- A toy drone holds its height with a pressure sensor on its flight board. Gusts from the rotors and light through the vents disturb the reading; this part shields the sensor from both.
- The sensor measures 2.5 × 2.0 mm and stands 0.95 mm above the board.
- Slow changes of air pressure must reach it without delay.
- Measured from the sensor's middle, the board's edges are 5 mm to the side and 4.5 mm ahead, with the corner between them cut off at 45° by 3 mm. The canopy is about 9 mm above the board.
- The board floats on soft mounts, so nothing may bridge it to the canopy.
- It must stay on in hard landings and add next to no mass.
- 100,000 a year, placed by hand.

Air has to pass, but slowly. Open-cell foam does that: pressure gets through its pores while gusts are broken up. It has to be black, to soak up the light; a pale foam would let some through to the sensor. Closed-cell foam would seal the sensor.

A plain block of 5 × 5 × 3 mm is enough. It overlaps the sensor by 1.25 mm on two sides and 1.5 mm on the others, which leaves a rim to glue to the board. Pressed over the 0.95 mm sensor, about 2 mm of foam remains above it. The top stays some 6 mm below the canopy, so the board can still move freely.

The block is die-cut from sheet, with no pocket for the sensor, because the foam simply gives way there. Corners rounded to 0.8 mm are less easily picked up and peeled than sharp ones. Being square, it fits in any of four turns, which helps when it is placed by hand.

The model, in CadQuery:

```python
"""Barometer foam."""

import cadquery as cq

FOAM = (5.0, 5.0, 3.0)
FOAM_CORNER = 0.8

result = (
    cq.Workplane("XY")
    .box(*FOAM, centered=(True, True, False))
    .edges("|Z")
    .fillet(FOAM_CORNER)
)
```
